The cutting deck of a robotic mower hangs on two parallel arms of glass-filled nylon, and this bracket carries their pivots, two on the chassis and two on the deck. The arms' eyes have a 10.24 mm bore, are 8 mm wide and sit one 42 mm above the other, against the bracket's outer face; the upper one is kept on by a 4.2 mm screw and a 12 mm washer. Take the lower pivot and that face as datum. Two 4.2 mm screws, 13 mm to either side and 15.1 mm inboard, fix the bracket. On the chassis it hangs under bosses that end 8.5 mm below the pivot; on the deck it stands on bosses 12 mm below. A root can load the lower pivot with 145 N along the arms and the upper with 87 N the other way. It runs dry, in grass and grit; 80,000 a year.

One shape has to serve both under the chassis and on the deck. The two boss levels are 3.5 mm apart, so a foot of exactly that thickness meets the chassis bosses with its top and the deck's with its underside.

I use acetal, because it slides dry on glass-filled nylon. Two 10 mm stubs, 8.6 mm long, are moulded onto the plate and leave the eyes a little end play. The upper one is cored for its screw. The mould opens along the stubs, so no seam runs across the bearing surfaces.

That direction would trap ordinary holes in the foot. The screws therefore get slots, 4.5 mm wide and open at the foot's inner edge, which draw without slides.

The plate is worst loaded at the lower pivot: 87 N × 42 mm on a section 16 mm wide and 3.5 mm thick, less the cored hole, gives 25 MPa. Two ribs on the back add reserve, and a third in the middle props the foot.

The model, in build123d:

```python
"""Arm bracket. Lies on its back: the lower stub stands on the origin, +y is up in the mower."""

import math
from build123d import *

WALL = 3.5
DRAFT = 1.5
SIDES = (-1, 1)
PILOT = 3.2
CLEAR = 4.5
CUT = Mode.SUBTRACT
ARM_Y = 56
ARM_W = 8
ARM_GAP = 42
STUB_D = 10
BRACKET_FOOT, BRACKET_SCREW, BRACKET_SCREW_Y = 12, 13, 36.5
BRACKET_Y = ARM_Y - ARM_W / 2 - 0.4


def slope(degrees):
    return math.tan(math.radians(degrees))


def rect(x0, x1, y0, y1):
    return [(x0, y0), (x0, y1), (x1, y1), (x1, y0)]


def corners_of(points, r=0.0, inset=0.0, z=0.0):
    """The corners of a polygon at height z, moved in by inset: a point each, or three of an arc of radius r or of the point's own third value."""
    flat = [Vector(p[0], p[1], z) for p in points]
    turn = math.copysign(1, sum(a.cross(b).Z for a, b in zip(flat, flat[1:] + flat[:1])))
    corners = []
    for k, p in enumerate(flat):
        a, b = (p - flat[k - 1]).normalized(), (flat[(k + 1) % len(flat)] - p).normalized()
        na, nb = (Vector(-t.Y, t.X) * turn for t in (a, b))
        tip = p + (na + nb) * (inset / (1 + na.dot(nb)))
        size = points[k][2] if len(points[k]) > 2 else r
        if not size:
            corners.append([tip])
            continue
        size = max(size - inset * math.copysign(1, a.cross(b).Z * turn), 0.4)
        half = math.acos(a.dot(b)) / 2
        run = size * math.tan(half)
        corners.append([tip - a * run, tip + (b - a).normalized() * size * (1 / math.cos(half) - 1), tip + b * run])
    return corners


def outline(points, r=0.0, inset=0.0, z=0.0):
    corners, edges = corners_of(points, r, inset, z), []
    for here, ahead in zip(corners, corners[1:] + corners[:1]):
        if len(here) == 3:
            edges.append(Edge.make_three_point_arc(*here))
        edges.append(Edge.make_line(here[-1], ahead[0]))
    return Wire(edges)


def pad(points, r, z0, z1, inset=0.0, draft=DRAFT):
    """A drafted block that narrows from z0 toward z1; with a negative draft it widens."""
    return Solid.make_loft([outline(points, r, inset, z0), outline(points, r, inset + abs(z1 - z0) * slope(draft), z1)], ruled=True)


def peg(at, d, z0, z1, draft=1.0):
    """A boss or core pin of diameter d at z0 that narrows toward z1."""
    plane = Plane((at[0], at[1], z0), x_dir=(1, 0, 0), z_dir=(0, 0, z1 - z0))
    if not draft:
        return Solid.make_cylinder(d / 2, abs(z1 - z0), plane)
    return Solid.make_cone(d / 2, d / 2 - abs(z1 - z0) * slope(draft), abs(z1 - z0), plane)


def pilot(at, z0, z1, d=PILOT):
    """A cored hole for a thread-forming screw that enters at z0, with its lead-in."""
    way = math.copysign(1, z1 - z0)
    return peg(at, d, z0, z1, 0).fuse(peg(at, d + 1.2, z0 - way * 0.1, z0 + way * 0.6, 45))


def rib(a, b, z0, z1, thick=2.0, draft=0.6):
    """A rib from a to b, rooted at z0."""
    a, b = Vector(*a[:2]), Vector(*b[:2])
    side = Vector(a.Y - b.Y, b.X - a.X).normalized() * thick / 2
    return pad([(p.X, p.Y) for p in (a - side, b - side, b + side, a + side)], 0, z0, z1, draft=draft)


foot, toe = -BRACKET_FOOT, BRACKET_SCREW + 5
with BuildPart() as bracket:
    add(pad([(-toe, foot, 1), (toe, foot, 1), (toe, foot + WALL, 1), (8.2, foot + 5, 2), (8, ARM_GAP + 8, 7), (-8, ARM_GAP + 8, 7), (-8.2, foot + 5, 2),
             (-toe, foot + WALL, 1)], 0, 0, -WALL, draft=1))
    add(pad(rect(-toe + 0.1, toe - 0.1, foot, foot + WALL), 0, -1, BRACKET_SCREW_Y - BRACKET_Y - 3.5, draft=0.5))
    add([rib((x, foot + 1), (x, ARM_GAP + 2), -1, -7, 2.2) for x in (-6.6, 6.6)])
    add(rib((0, foot + 1), (0, foot + WALL + 4.5), -1, BRACKET_SCREW_Y - BRACKET_Y - 2, 2.4))
    for y in (0, ARM_GAP):
        add(peg((0, y), STUB_D, 0, ARM_W + 0.6, 0))
        chamfer(bracket.faces().sort_by(Axis.Z)[-1].edges() if y == 0 else [e for e in bracket.edges().filter_by(GeomType.CIRCLE).group_by(Axis.Z)[-1] if e.arc_center.Y > 1], 0.5)
    add([peg((0, 0), 5, -WALL, ARM_W - 2), pilot((0, ARM_GAP), ARM_W + 0.6, -WALL)], mode=CUT)
    with BuildSketch(Plane.XZ.offset(BRACKET_FOOT + 1)):
        with Locations(*((way * BRACKET_SCREW, BRACKET_SCREW_Y - BRACKET_Y - 4) for way in SIDES)):
            SlotCenterToCenter(8, CLEAR, rotation=90)
    extrude(amount=-WALL - 1.5, mode=CUT)

result = bracket.part
```
